This is the rock drill on a toy rover's arm: an ornament that a child spins with a fingertip. It snaps over an upright pin, which turns with it in a round hole in the arm. Measured up from the drill's underside, the pin has a 4.8 mm collar to 1.0 mm, then a 4.1 mm shank. Two sprung prongs carry beads 4.8 mm across, whose ramps begin at 4.85 mm, and the pin ends at 6.25 mm. The drill should look like a screw, come off with a pull, and have no sharp point, since EN 71-1 applies and children use it from age 6. Yearly need: 100,000.

A fluted collar, 8.4 mm across with 22 flutes, gives the finger its hold. Above it a cone narrows to 3.2 mm at 17.2 mm height, with a step that winds up it at 3.1 mm a turn. The tip is rounded to about 1.3 mm.

The beads need an edge to catch on. A groove inside the bore would trap the core, so a window 4.0 mm wide and 1.5 mm high runs right across, with its sill at 4.85 mm. Two slides form it and shut on the core pin. The bore is 4.2 mm, slightly wider than the window, so its wall stays whole on two sides. In the window, the beads carry the pin round with the drill. If the drill is pushed on even an eighth of a turn off, the wall squeezes the prongs in, and friction alone holds it until it is pulled off and put on again with the window in line with the beads.

Above the window the core tapers to 1.6 mm, which keeps the cone from being a thick lump. Injection-moulded ABS takes the fine flutes.

The part in CadQuery (millimetres):

```python
"""Drill. A fluted collar under a conical screw. It snaps over a pin, whose bead catches in the cross window."""

import math

import cadquery as cq

PITCH = 12.7
LAYER = PITCH / 2
PLAY = 0.05  # clearance
THICK = LAYER - 2 * PLAY
HOLE_D = 4.2
RECESS_D, RECESS_DEPTH = 5.0, 1.0  # takes the pin's collar
LEAD_IN = (RECESS_D - HOLE_D) / 2
BORE_END = LAYER - PLAY - RECESS_DEPTH - LEAD_IN  # counted from PLAY below the drill's underside
DRILL_BAND_D, DRILL_BAND_H = 7.8, 1.2
DRILL_COLLAR_D, DRILL_COLLAR_TOP, FLUTES, FLUTE_D = 8.4, 4.2, 22, 0.6
DRILL_CONE_D, DRILL_TIP_D, DRILL_H = 7.9, 3.2, 17.2
DRILL_LEAD, DRILL_STEP, DRILL_TURNS = 3.1, 0.45, 3
DRILL_WINDOW_W, DRILL_WINDOW_H = 4.0, 1.5
DRILL_CATCH = BORE_END - PLAY  # the window's sill, on which the pin's bead catches
DRILL_CORE_D, DRILL_CORE_TOP = 1.6, 12.5


def turned(half_section):
    """A solid of revolution about Z, from (along, radius) corners."""
    return (
        cq.Workplane("ZX")
        .polyline([(half_section[0][0], 0), *half_section, (half_section[-1][0], 0)])
        .close()
        .revolve(360, (0, 0, 0), (1, 0, 0))
    )


def drill_bore():
    return turned([(0, RECESS_D / 2), (RECESS_DEPTH, RECESS_D / 2), (THICK - DRILL_CATCH, HOLE_D / 2), (DRILL_CATCH + DRILL_WINDOW_H, HOLE_D / 2), (DRILL_CORE_TOP, DRILL_CORE_D / 2)])


def screw_step(half_turn, start, slope, cone_foot):
    """Half a turn of the step that winds up the drill's cone."""
    sections = []
    for k in range(7):
        turns = (half_turn + k / 6) / 2
        z = start + DRILL_LEAD * turns
        radius = DRILL_CONE_D / 2 - slope * (z - cone_foot)
        run = 0.8 * DRILL_LEAD
        angle = 2 * math.pi * turns
        corners = [(radius - DRILL_STEP, z), (radius + DRILL_STEP, z), (radius + DRILL_STEP, z + run), (radius - slope * run + PLAY, z + run)]
        sections.append(cq.Wire.makePolygon([cq.Vector(r * math.cos(angle), r * math.sin(angle), h) for r, h in corners], close=True))
    return cq.Solid.makeLoft(sections)


slope = (DRILL_CONE_D - DRILL_TIP_D) / 2 / (DRILL_H - DRILL_COLLAR_TOP - LAYER / 2)
cone_foot = DRILL_COLLAR_TOP + LAYER / 2
drill = (
    turned([(0, DRILL_BAND_D / 2), (DRILL_BAND_H, DRILL_BAND_D / 2), (DRILL_BAND_H, DRILL_COLLAR_D / 2), (DRILL_COLLAR_TOP, DRILL_COLLAR_D / 2),
            (DRILL_COLLAR_TOP, DRILL_CONE_D / 2), (cone_foot, DRILL_CONE_D / 2 - PLAY), (DRILL_H, DRILL_TIP_D / 2)])
    .faces(">Z")
    .edges()
    .fillet(DRILL_TIP_D / 2.5)
)
flutes = (
    cq.Workplane("XY")
    .workplane(offset=DRILL_BAND_H)
    .polarArray(DRILL_COLLAR_D / 2 + FLUTE_D / 6, 180 / FLUTES, 360, FLUTES)
    .circle(FLUTE_D / 2)
    .extrude(DRILL_COLLAR_TOP - DRILL_BAND_H)
)
drill = drill.cut(flutes)
for half_turn in range(2 * DRILL_TURNS + 1):
    drill = drill.cut(cq.Workplane(obj=screw_step(half_turn, cone_foot - DRILL_LEAD / 4, slope, cone_foot)))
window = cq.Workplane("XY").box(DRILL_WINDOW_W, 2 * DRILL_COLLAR_D, DRILL_WINDOW_H).translate((0, 0, DRILL_CATCH + DRILL_WINDOW_H / 2))
drill = drill.cut(drill_bore()).cut(window)

result = drill
```
